- Stiffens the top of a thin perforated tray that hangs in an ultrasonic bath, and gives the handles something to join.
- Datum: centre of the tray, at the ring's mid-height.
- Tray: 135.1 x 105.2 mm outside at this level, 0.5 mm sheet, its short ends leaning in by 12 degrees. The ring goes round it.
- Handles: two upright 2.8 mm wire legs at each short end, 25 mm either side of centre, their inner faces 70.4 mm out.
- Tank at this level: 149 x 136 mm inside, 25 mm corners.
- The tray carries 10 N; the handles take it at the ends.
- Hot water with detergent, under cavitation; handled daily.
- Quantity: 20,000 a year.

Wire is a light way to stiffen a thin edge, and 304 welds to the tray and stands the bath. The ring is one 2.8 mm wire bent to 138 x 108 mm on its centre line. Its inside meets the tray, and its outside meets the handle legs at 70.4 mm, so every joint is metal to metal for resistance welding.

Taking no help from the tray's walls, each long side carries 5 N at mid-span over 138 mm: 173 N mm / 2.16 mm³ = 80 MPa, well below the yield of 304.

The corners bend to an inside radius of one wire diameter, which keeps them close to the tray. The ends are butt welded in the middle of a long side, away from the handles. Bending peaks there, so the weld has to carry those 80 MPa.

The part in FreeCAD (millimetres):

```python
"""Basket ring."""

import math

import FreeCAD as App
import Part
from FreeCAD import Vector

WIRE, WIRE_R = 2.8, 4.2
RING_W = 138
RING_D = 108
RING = [(0.1, -RING_D / 2, 0), (RING_W / 2, -RING_D / 2, 0), (RING_W / 2, RING_D / 2, 0), (-RING_W / 2, RING_D / 2, 0), (-RING_W / 2, -RING_D / 2, 0), (-0.1, -RING_D / 2, 0)], WIRE_R, WIRE


def bent_wire(corners, radius, diameter):
    points = [Vector(*corner) for corner in corners]
    edges = []
    start = points[0]
    for before, corner, after in zip(points, points[1:], points[2:]):
        u = (before - corner).normalize()
        v = (after - corner).normalize()
        half = u.getAngle(v) / 2
        setback = radius / math.tan(half)
        bend_start = corner + u * setback
        bend_mid = corner + (u + v).normalize() * (radius / math.sin(half) - radius)
        bend_end = corner + v * setback
        edges.append(Part.LineSegment(start, bend_start).toShape())
        edges.append(Part.Arc(bend_start, bend_mid, bend_end).toShape())
        start = bend_end
    edges.append(Part.LineSegment(start, points[-1]).toShape())
    path = Part.Wire(edges)
    profile = Part.Wire([Part.Circle(points[0], points[1] - points[0], diameter / 2).toShape()])
    return path.makePipeShell([profile], True, False)


result = bent_wire(*RING)
Part.show(result)
```
